A robot's column turns on a ball slewing bearing. Design the piece that joins the bearing's fixed inner ring to the round pedestal wall below it.

Datum: slew axis, and the wall's top edge as z = 0.

- Pedestal wall: 700 mm outside, 680 mm inside.
- Bearing inner ring: bore 456 mm, flat underside out to 561 mm, to sit at z = 17 mm and be centred by its bore. Twenty M16 screws on a 494 mm circle reach 17 mm below that face.
- The turning outer ring, up to 676 mm across, has its underside at z = 27 mm.
- A stop dog on the column sweeps through the middle, out to a radius of 207 mm.
- Load: 5 kN·m of tilt and 10 kN down.
- The bearing needs a flat seat although the pedestal is welded.

Yearly need: 120.

Welding will warp any seat, so this piece must be machined after it is welded to the wall. I cut a flat ring from 20 mm S235 and mill 3 mm off where the bearing sits, between 455.8 and 584 mm. The rim left standing inside that seat is a spigot, 0.2 mm smaller than the bearing's bore, and centres it.

The 440 mm bore clears the dog by 13 mm. The 712 mm outside leaves a 6 mm ledge for the weld to the wall. The untouched outer rim is 20 mm high, 7 mm below the turning ring.

Twenty M16 threads keep 17 mm of length after milling, just over one diameter. As a plain cantilever from the wall, the ring bends at about 35 MPa. Eight 6.6 mm holes on a 640 mm circle hold the flat ring down on the mill while its threads are cut, before welding. For the milling of the seat, the pedestal is clamped by its foot.

The part in build123d (millimetres):

```python
"""Top ring."""

import math
from collections import namedtuple
from build123d import *

DOWN = (0, 0, -1)
CUT, STANDING = Mode.SUBTRACT, (Align.CENTER, Align.CENTER, Align.MIN)
Holes = namedtuple("Holes", "kind size points along depth recess", defaults=[0])


def polar(r, angle):
    return r * math.cos(math.radians(angle)), r * math.sin(math.radians(angle))


def circle_of(d, count, start=0.0):
    return [polar(d / 2, start + 360 * k / count) for k in range(count)]


def from_top(kind, size, points, top, depth=None, recess=0):
    return Holes(kind, size, [(x, y, top) for x, y in points], DOWN, depth or top, recess)


PITCH = {4: 0.7, 5: 0.8, 6: 1, 8: 1.25, 10: 1.5, 12: 1.75, 16: 2}
FINE_PITCH = {12: 1, 17: 1, 20: 1.5, 23: 1, 25: 1.5}
CLEAR = {4: 4.5, 5: 5.5, 6: 6.6, 8: 9, 10: 11, 12: 13.5, 16: 17.5}
COUNTERBORE = {4: 8, 5: 10, 6: 11, 8: 14, 16: 26}
SUNK_HEAD = 2.24  # ISO 10642
FACING = 3  # milled off the bearing's seat after welding; the rim that stays inside the seat centres the bearing
TOP_RING_D, TOP_RING_BORE, TOP_RING_T = 712, 440, 20
RING_BORE = 456
RING_BOLTS, OUTER_CIRCLE, INNER_CIRCLE = 20, 640, 494
INNER_SEAT = (RING_BORE - 0.2, 584)
TOP_RING_HOLES = TOP_RING_BOLTS, TOP_RING_CLAMPS = [from_top("tap", 16, circle_of(INNER_CIRCLE, RING_BOLTS), TOP_RING_T),
                                                    from_top("clear", 6, circle_of(OUTER_CIRCLE, 8), TOP_RING_T)]  # hold it down on the mill


def slab(sketch, z0, z1, mode=Mode.ADD, plane=Plane.XY):
    extrude(plane.offset(z0) * sketch, z1 - z0, dir=plane.z_dir, mode=mode)


def annulus(bore, d):
    with BuildSketch() as sketch:
        Circle(d / 2)
        Circle(bore / 2, mode=CUT)
    return sketch.sketch


def hole_d(holes):
    return CLEAR[holes.size] if holes.kind in ("clear", "sunk", "bored") else holes.size


def thread_pitch(holes):
    return (FINE_PITCH if holes.kind == "fine" else PITCH)[holes.size]


def tap_drill(holes):
    return round(holes.size - thread_pitch(holes) + 0.01, 1)


def drilled_depth(holes):
    return holes.depth + 3 * thread_pitch(holes)


def drill(*sets):
    for holes in sets:
        with Locations(*[Plane(p, z_dir=holes.along) for p in holes.points]):
            Cylinder(hole_d(holes) / 2, holes.depth, align=STANDING, mode=CUT)
            if holes.kind == "sunk":
                Cone(SUNK_HEAD * holes.size / 2, 0, SUNK_HEAD * holes.size / 2, align=STANDING, mode=CUT)
            if holes.kind == "bored":
                Cylinder(COUNTERBORE[holes.size] / 2, holes.recess, align=STANDING, mode=CUT)
            if holes.kind == "blind":
                Cylinder(tap_drill(holes) / 2, drilled_depth(holes), align=STANDING, mode=CUT)
                with Locations((0, 0, drilled_depth(holes))):
                    Cone(tap_drill(holes) / 2, 0, 0.3 * tap_drill(holes), align=STANDING, mode=CUT)


faced = True

with BuildPart() as part:
    slab(annulus(TOP_RING_BORE, TOP_RING_D), 0, TOP_RING_T)
    if faced:
        slab(annulus(*INNER_SEAT), TOP_RING_T - FACING, TOP_RING_T, CUT)
    drill(*TOP_RING_HOLES)

result = part.part
```
